This plate joins the stator housing of a servo motor to the brake housing, seats the rear shaft bearing and carries the holding brake; 10,000 are needed a year. Measured rearward from the stator housing's end face, the brake housing starts at 11, and both have 100 JS7 bores, ends 109.5 square with corners cut to 71, and M5 screws arriving from both sides at (±28.5, ±48.5) and (±48.5, ±28.5); the bearing's outer ring, 47 x 14, lies from -9 to 5 with a spring 2 high behind it, the brake's 88 mm plate sits at 14 on three M4 screws on a 76 circle (the first 15° above the horizontal, on the right seen from the rear, which points the brake's lead at its hole in the housing), a turning hub 35.5 across starts at 9, and the winding ends at -14. The bearing gives 240 N across and 170 N along, the brake 9.3 N m, and coolant must stay out.

Ribs, two spigots and a bearing hub in one piece call for a die casting in A380, turned on the faces that locate something. A 99.96 mm spigot, 7 long, enters each housing and carries an O-ring groove; the eight M5 threads lie outside the seals.

The bearing seat is 47.02 mm, so the outer ring can slide under its spring. It ends at 7, where a 4 mm web stops the spring. The web's 38 mm hole clears the turning hub by at least 1.2 mm a side.

Three bosses rise 3 mm from the web to the brake's seat at 14. They give the M4 screws 7 mm of thread, and each screw takes only 9.3 / 0.038 / 3 = 82 N from the brake. An 88.3 mm bore centres the brake.

Six pockets in front leave radial ribs round the root of the bearing hub. Curved grooves core the rim, which keeps thick metal and its pores away from the joint.

CAD program (CadQuery, mm):

```python
"""Middle plate.

z = 0 is the stator housing's end face; Z points rearward and Y up.
Names that end in _Y are measured rearward from the motor's mounting face, which lies at z = -162.
"""

import math
import cadquery as cq

FRAME = 110
FLANGE_T, PLATE_T = 13, 11
STATOR_HOUSING_L = 149
MIDDLE_Y = FLANGE_T + STATOR_HOUSING_L
BRAKE_HOUSING_Y = MIDDLE_Y + PLATE_T
DRAFT_OUT = 1.5
DRAFT_IN = 3
POCKET_DRAFT = 4
CAST_R = 1
PLATE_ARM, PLATE_DIAGONAL, PLATE_R = 72, 109, 1.5  # across the arms and across the notched corners
TIE_AT = (28.5, 48.5)
RIM_GROOVE_R, RIM_GROOVE_W, CORE_PIN_D = 51.9, 2.2, 3.9
MIDDLE_GROOVE_ANGLES = [(-27, 27), (34, 56)]
STOCK = 0.5  # on the castings' machined faces
PLATE_SWING = 67
LEAD_IN, NOSE_R = 0.6, 0.4  # chamfer of seats, and root radius of turned shoulders
BORE = 100
SPIGOT_L, SPIGOT_PLAY, SPIGOT_WALL = 7, 0.04, 4.2
GROOVE_AT = 2
GROOVE_W = 2.7
GROOVE_H = 1.6
POCKET_R = 2
HUB_BOSS_D = 11
RIB_T = 4
REAR_BEARING, REAR_BEARING_Y = (20, 47, 14, 28.6), 153  # 6204
BEARING_SLIP = 0.02
WAVE_Y = REAR_BEARING_Y + REAR_BEARING[2]
WAVE_H = 2
MIDDLE_HUB_D, MIDDLE_HUB_L, MIDDLE_HOLE = 56, 11, 38
BRAKE_D, BRAKE_CIRCLE, BRAKE_TURN, BRAKE_PILOT_D, BRAKE_PILOT_H = 88, 76, 15, 88.3, 4
BRAKE_BOSS_D = 9
BRAKE_Y = BRAKE_HOUSING_Y + SPIGOT_L - BRAKE_PILOT_H


def turn(point, angle):
    """A point turned about the origin."""
    c, s = math.cos(math.radians(angle)), math.sin(math.radians(angle))
    return (point[0] * c - point[1] * s, point[0] * s + point[1] * c)


def circle_of(d, count, start=0):
    return [turn((d / 2, 0), start + k * 360 / count) for k in range(count)]


FRONT_TIES = [turn(TIE_AT, 90 * k) for k in range(4)]
REAR_TIES = [(-x, y) for x, y in FRONT_TIES]
BRAKE_MOUNTS = circle_of(BRAKE_CIRCLE, 3, BRAKE_TURN)


def lean(height, angle):
    """How far a drafted wall moves over its height."""
    return height * math.tan(math.radians(angle))


def rounded(sketch, corners):
    """A sketch with the corners (x, y, radius) rounded."""
    for u, v, radius in corners:
        sketch = sketch.reset().vertices(cq.selectors.NearestToPointSelector((u, v, 0))).fillet(radius)
    return sketch.reset()


def outline(points):
    """A closed sketch through points; a third number rounds that corner."""
    wire = cq.Wire.makePolygon([cq.Vector(p[0], p[1], 0) for p in points], close=True)
    return rounded(cq.Sketch().face(wire), [p for p in points if len(p) > 2])


def turned(points):
    """A turned piece from its half section (radius, z)."""
    return cq.Workplane("XZ").placeSketch(outline(points)).revolve(360, (0, 0, 0), (0, 1, 0))


def drafted(profile, z, height, angle=DRAFT_OUT, radius=0):
    """A solid raised from z by height (down, if negative), narrowing by the draft angle; radius rounds the far end's edges.

    profile(inset) gives the sketch with its outline moved inward by inset.
    """
    near, far = profile(0), profile(lean(abs(height), angle))
    part = (
        cq.Workplane("XY", origin=(0, 0, z))
        .placeSketch(near, far.moved(cq.Location(cq.Vector(0, 0, height))))
        .loft(ruled=True)
    )
    if radius:
        part = part.faces(">Z" if height > 0 else "<Z").edges().fillet(radius)
    return part


def about_z(part, angle):
    return part.rotate((0, 0, 0), (0, 0, 1), angle)


def spigot(bore, root, way):
    """Section points along a spigot, from its shoulder at z = root to its tip, way = +1 or -1 along Z."""
    r, groove = (bore - SPIGOT_PLAY) / 2, bore / 2 - GROOVE_H
    a, b, tip = root + way * GROOVE_AT, root + way * (GROOVE_AT + GROOVE_W), root + way * SPIGOT_L
    return [(r, root, NOSE_R), (r, a), (groove, a), (groove, b), (r, b), (r, tip - way * LEAD_IN), (r - LEAD_IN, tip)]


def sector(radii, count, web, inset):
    """One pocket, on the -X side, of a ring parted by radial webs."""
    half = math.pi / count
    apex, reach = (web / 2 + inset) / math.sin(half), 2 * radii[1]
    x, y = apex + reach * math.cos(half), reach * math.sin(half)
    wedge = cq.Wire.makePolygon([cq.Vector(-apex, 0, 0), cq.Vector(-x, y, 0), cq.Vector(-x, -y, 0)], close=True)
    return (
        cq.Sketch()
        .circle(radii[1] - inset)
        .circle(radii[0] + inset, mode="s")
        .face(wedge, mode="i")
        .reset()
        .vertices()
        .fillet(POCKET_R - inset)
        .reset()
    )


def cross_outline(size, arm, diagonal, radius, inset):
    """The plate's outline, a square with notched corners."""
    end, a = size / 2 - inset, arm / 2 - inset
    b = (diagonal - 2 * inset) / math.sqrt(2) - a
    outer, inner = radius - inset, radius + inset
    quarter = [(end, a, outer), (b, a, inner), (a, b, inner), (a, end, outer)]
    return outline([(*turn(p, 90 * k), p[2]) for k in range(4) for p in quarter])


def cast_spigot(bore, root, way):
    """Section points of a spigot as cast, from its root to the inside of its tip."""
    r, tip = bore / 2 + STOCK, root + way * (SPIGOT_L + STOCK)
    return [(r + 0.1, root + way * STOCK), (r - 0.2, tip), (bore / 2 - SPIGOT_WALL, tip)]


def rim_groove(start, end, inset):
    """Curved groove that cores out a plate's rim under the housing's end face."""
    w, middle = RIM_GROOVE_W / 2 - inset, (start + end) / 2
    inner, outer = (RIM_GROOVE_R - w, 0), (RIM_GROOVE_R + w, 0)
    wire = (
        cq.Workplane("XY")
        .moveTo(*turn(inner, start))
        .threePointArc(turn(inner, middle), turn(inner, end))
        .threePointArc(turn((RIM_GROOVE_R, w), end), turn(outer, end))
        .threePointArc(turn(outer, middle), turn(outer, start))
        .threePointArc(turn((RIM_GROOVE_R, -w), start), turn(inner, start))
        .wire()
        .val()
    )
    return cq.Sketch().face(wire)


def brake_room(inset):
    """Room under the brake, around its three bosses; the first boss is on +X."""
    r, w = BRAKE_D / 2 - 0.8 - inset, BRAKE_BOSS_D + 2 * inset
    side = math.degrees(math.asin(w / 2 / r))
    sketch = cq.Sketch().circle(r)
    for angle in (0, 120, 240):
        at = turn((BRAKE_CIRCLE / 2 + HUB_BOSS_D / 2, 0), angle)
        sketch = sketch.push([at]).slot(HUB_BOSS_D, w, angle, mode="s").reset()
    return rounded(sketch, [(*turn((r, 0), angle + s), POCKET_R - inset) for angle in (0, 120, 240) for s in (-side, side)])


MIDDLE_WEB_AT, BRAKE_FACE_AT = WAVE_Y + WAVE_H - MIDDLE_Y, BRAKE_Y - MIDDLE_Y
REAR_SEAT_D = REAR_BEARING[1] + BEARING_SLIP
REAR_SEAT = [(REAR_SEAT_D / 2 + LEAD_IN, -MIDDLE_HUB_L), (REAR_SEAT_D / 2, LEAD_IN - MIDDLE_HUB_L),
             (REAR_SEAT_D / 2, MIDDLE_WEB_AT, NOSE_R)]
BRAKE_PILOT = [(BRAKE_PILOT_D / 2 + 0.3, PLATE_T + SPIGOT_L), (BRAKE_PILOT_D / 2, PLATE_T + SPIGOT_L - 0.3), (BRAKE_PILOT_D / 2, BRAKE_FACE_AT)]


def plate_slab(groove_angles):
    slab = drafted(lambda inset: cross_outline(FRAME, PLATE_ARM, PLATE_DIAGONAL, PLATE_R, inset), -STOCK, PLATE_T + 2 * STOCK)
    # coring of the rim
    for start, end in groove_angles:
        groove = drafted(lambda inset: rim_groove(start, end, inset), -STOCK, 6, POCKET_DRAFT + 0.5)
        for k in range(4):
            slab = slab.cut(about_z(groove, 90 * k))
    pin = drafted(lambda inset: cq.Sketch().circle(CORE_PIN_D / 2 - inset), -STOCK, 7, POCKET_DRAFT)
    for x, y in FRONT_TIES + REAR_TIES:
        slab = slab.cut(pin.translate((x, y, 0)))
    return slab


def middle_casting():
    hub, nose, seat, skin = MIDDLE_HUB_D / 2, -MIDDLE_HUB_L - STOCK, REAR_SEAT_D / 2 - STOCK, BRAKE_FACE_AT + STOCK
    foot = BORE / 2 - SPIGOT_WALL - lean(SPIGOT_L + STOCK, POCKET_DRAFT)
    # spigots, bearing hub, ribbed front and the brake's bosses
    casting = plate_slab(MIDDLE_GROOVE_ANGLES).union(
        turned([(0, nose), (hub - lean(MIDDLE_HUB_L, DRAFT_IN), nose), (hub, -STOCK, CAST_R), (foot, -STOCK, CAST_R), *reversed(cast_spigot(BORE, 0, -1)),
                *cast_spigot(BORE, PLATE_T, 1)[:2], (BRAKE_PILOT_D / 2 - STOCK + 0.2, PLATE_T + SPIGOT_L + STOCK), (BRAKE_PILOT_D / 2 - STOCK - 0.2, skin), (0, skin)])
    )
    radii = (hub + CAST_R + 0.2, foot - CAST_R - 0.1)
    pocket = drafted(lambda inset: sector(radii, 6, RIB_T - 1, inset), -STOCK, MIDDLE_WEB_AT + STOCK, POCKET_DRAFT, CAST_R)
    for k in range(6):
        casting = casting.cut(about_z(pocket, BRAKE_TURN + 60 * k))
    room = drafted(brake_room, skin, PLATE_T - skin, POCKET_DRAFT, CAST_R)
    casting = casting.cut(about_z(room, BRAKE_TURN))
    return casting.cut(
        turned([(0, nose), (seat + 0.25, nose), (seat - 0.5, MIDDLE_WEB_AT - STOCK), (MIDDLE_HOLE / 2, MIDDLE_WEB_AT - STOCK),
                (MIDDLE_HOLE / 2 + 0.4, PLATE_T), (0, PLATE_T)])
    )


front, between = spigot(BORE, 0, -1), MIDDLE_HUB_D / 2 + 4
plate = middle_casting().intersect(
    turned([(0, MIDDLE_WEB_AT), *reversed(REAR_SEAT), (between, -MIDDLE_HUB_L), (between, -SPIGOT_L), *reversed(front), (PLATE_SWING, 0),
            (PLATE_SWING, PLATE_T), *spigot(BORE, PLATE_T, 1), *BRAKE_PILOT, (0, BRAKE_FACE_AT)])
)
plate = (
    plate.copyWorkplane(cq.Workplane("XY", origin=(0, 0, PLATE_T + SPIGOT_L)))
    .pushPoints(FRONT_TIES + REAR_TIES)
    .hole(5)
    .pushPoints(BRAKE_MOUNTS)
    .hole(4)
)

result = plate
```
